At the foot of each vertical robot arm, one part closes the hollow profile, holds the lower end of the lifting belt and carries the tool. From the arm's rail seat (x = 0) and middle (y = 0), the profile covers x = 0 to 44 and y = ±20, with M5 threads at x = 5.5 and 38.5, y = ±14.5. The belt's anchor is held by two M5 screws at x = -21 and 11; they sit at y = 28 on one arm and y = -28 on the other. The anchor bears on the plate from 23 to 35 mm off the middle, and the belt pulls on it at 35.6 mm with up to 855 N. A flat tool adapter, x = -47 to 57 and up to 59 wide, lies against the underside on M5 screws at x = -40.5 and 50.5, y = ±19. A rubber buffer with an M6 stud stands on top at x = -38, y = 0. On one arm, two 4 mm tubes and a thin lead must come out downwards, through a slot in that arm's adapter at x = 16 to 28, which runs from y = 6 out through the adapter's edge at y = 25. 800 a year.

Since the adapter lies flat against the underside, the screws above it have to disappear into the plate. That sets the thickness: 10 mm takes an M5 head in a 5.5 mm deep counterbore and leaves 4.5 mm to clamp. The same 10 mm is thread enough for the adapter's M5 screws.

The plate is 106 x 76 mm, which reaches past the adapter's screws lengthwise and past the belt's screws on either side. It has belt holes at both y = 28 and y = -28, so one part fits both arms and one pair stays empty on each. The belt pulls 12.6 mm from the anchor's inner edge, about which the anchor tilts, and the screws hold it 5 mm from that edge. So at the peak pull each belt screw carries about 855 x 12.6 / 5 / 2 = 1080 N. An M5 screw of class 8.8 takes some 8 kN, which leaves room for the belt's pretension on top.

A slot 12 mm wide and 19 mm long opens into the profile's hollow for the tubes. All counterbores face down, so the 6061 plate is milled from that side, then anodised.

The part in CadQuery (millimetres):

```python
"""Arm bottom plate."""

import cadquery as cq

CLEARANCE = {3: 3.4, 4: 4.5, 5: 5.5, 6: 6.6, 8: 9, 10: 11, 12: 13.5}
COUNTERBORE = {3: 6, 4: 8, 5: 10, 6: 11, 8: 14}


def both(size, middle=0):
    return middle - size, middle + size


def grid(xs, ys):
    return [(x, y) for x in xs for y in ys]


GUIDE_H = 30
BELT_PLANE = 25
TENSION_Y = 5
TENSION_Z = 16
ARM_D = 44
ARM_W = 40
ARM_BOTTOM_T = 10
ARM_BOTTOM = (-48, 58, 38)
ARM_BOTTOM_GRIP = 4.5
ARM_BOTTOM_SCREWS = grid([5.5, ARM_D - 5.5], both(ARM_W / 2 - 5.5))
ARM_BUFFER = (-38, 0)
ADAPTER_SCREWS = grid([-40.5, 50.5], both(19))
TUBE_SLOT_W, TUBE_SLOT_Y = 12, (6, 25)  # one arm's tubes come out here: the slot's width, and its two ends in y
BOTTOM_TENSION = grid(both(TENSION_Z, BELT_PLANE - GUIDE_H), both(23 + TENSION_Y))

left, right, half = ARM_BOTTOM
plate = (
    cq.Workplane("XY")
    .center((left + right) / 2, 0)
    .rect(right - left, 2 * half)
    .extrude(-ARM_BOTTOM_T)
    .edges("|Z")
    .fillet(8)
)

# the screws' heads are sunk into the underside
plate = (
    plate.faces("<Z")
    .workplane(origin=(0, 0, 0))
    .pushPoints(ARM_BOTTOM_SCREWS + BOTTOM_TENSION)
    .cboreHole(CLEARANCE[5], COUNTERBORE[5], ARM_BOTTOM_T - ARM_BOTTOM_GRIP)
)

# tapped holes for the adapter and the buffer's stud
plate = plate.faces(">Z").workplane(origin=(0, 0, 0)).pushPoints(ADAPTER_SCREWS).hole(5)
plate = plate.faces(">Z").workplane(origin=(0, 0, 0)).pushPoints([ARM_BUFFER]).hole(6)

plate = (
    plate.faces(">Z")
    .workplane(origin=(0, 0, 0))
    .center(ARM_D / 2, sum(TUBE_SLOT_Y) / 2)
    .slot2D(TUBE_SLOT_Y[1] - TUBE_SLOT_Y[0], TUBE_SLOT_W, 90)
    .cutThruAll()
)

result = plate
```
